In an air actuator with two pistons on one rod, a fixed wall must keep the upper stage's air out of the vented room below. Heights are from the shoulder it rests on, in mm.
- Cylinder: bore 32; the shoulder's inner edge is at diameter 30.8.
- Rod: 7.9 across. It carries its own O-ring of 1.8 cord, centred at 2.45 when shut. The ring rises 1.0 and can drop 0.7, and must stay sealed throughout. The rod enters from below.
- Upper piston: underside at 5.9 at its lowest working place. Air needs a gap beneath it.
- Air: up to 8.2 bar from above, none below.
- It must lift out for assembly, with no fastener. 8,000 a year.

Air presses this wall onto its shoulder, so it needs no fixing: 0.82 × 754 mm² = 618 N. It is a plain disc turned from 6061-T6 and anodised, 31.9 across in the 32 bore.

The rod's ring sets the thickness. Its 1.8 cord moves through 1.7, and the rod needs a 0.8 lead-in at the bottom, 4.3 in all; the disc is 4.4. That leaves 1.5 of air gap under the upper piston. The centre bore is 8.0, cut with the rim in one chucking so that the rod runs true.

A groove 2.4 wide and 1.55 deep from the cylinder's bore squeezes a 1.8 O-ring by about 13%. The rim's edges are broken by only 0.3, because the shoulder is narrow: a contact 0.25 wide remains, at 25 MPa.

The model, in build123d:

```python
"""Divider. Sits on the cylinder's shoulder: air stands above it, and the room below is vented."""

from math import radians, tan
from build123d import *

EDGE = 0.3  # broken edge
LEAD_L, LEAD_ANGLE = 0.8, 30  # lead-in for an O-ring
PLAY = 0.1  # comes off every sliding shaft
UPPER_BORE = 32
ROD_BORE = 8
PISTON_T = 4.4
GROOVE_W = 2.4
GROOVE_DEPTH = 1.55
LEAD = LEAD_L * tan(radians(LEAD_ANGLE))
RIM_SEAL = PISTON_T / 2  # middle of the rim's O-ring, over the divider's underside


def section(corners):
    """Half the section of a round piece, from corners (r, z) or (r, z, radius)."""
    with BuildSketch(Plane.XZ) as half:
        with BuildLine():
            Polyline(*[corner[:2] for corner in corners], close=True)
        make_face()
        for r, z, radius in (corner for corner in corners if len(corner) == 3):
            fillet(half.vertices().sort_by_distance((r, z, 0))[0], radius)
    return half.sketch


def band(inner_d, outer_d, z0, z1):
    """Half the section of a plain ring."""
    return section([(inner_d / 2, z0), (outer_d / 2, z0), (outer_d / 2, z1), (inner_d / 2, z1)])


def seal_groove(bore, z):
    """The groove of an O-ring that runs in this bore."""
    return band(bore - 2 * GROOVE_DEPTH, bore, z - GROOVE_W / 2, z + GROOVE_W / 2)


def rim(bore):
    """The rim of a piston or of the divider, upward."""
    r = (bore - PLAY) / 2
    return [(r - EDGE, 0), (r, EDGE), (r, PISTON_T - EDGE), (r - EDGE, PISTON_T)]


DIVIDER_INSIDE = [(ROD_BORE / 2 + LEAD, 0), (ROD_BORE / 2, LEAD_L), (ROD_BORE / 2, PISTON_T)]

with BuildPart() as divider:
    revolve(section(rim(UPPER_BORE) + DIVIDER_INSIDE[::-1]), Axis.Z)
    revolve(seal_groove(UPPER_BORE, RIM_SEAL), Axis.Z, mode=Mode.SUBTRACT)

result = divider.part
```
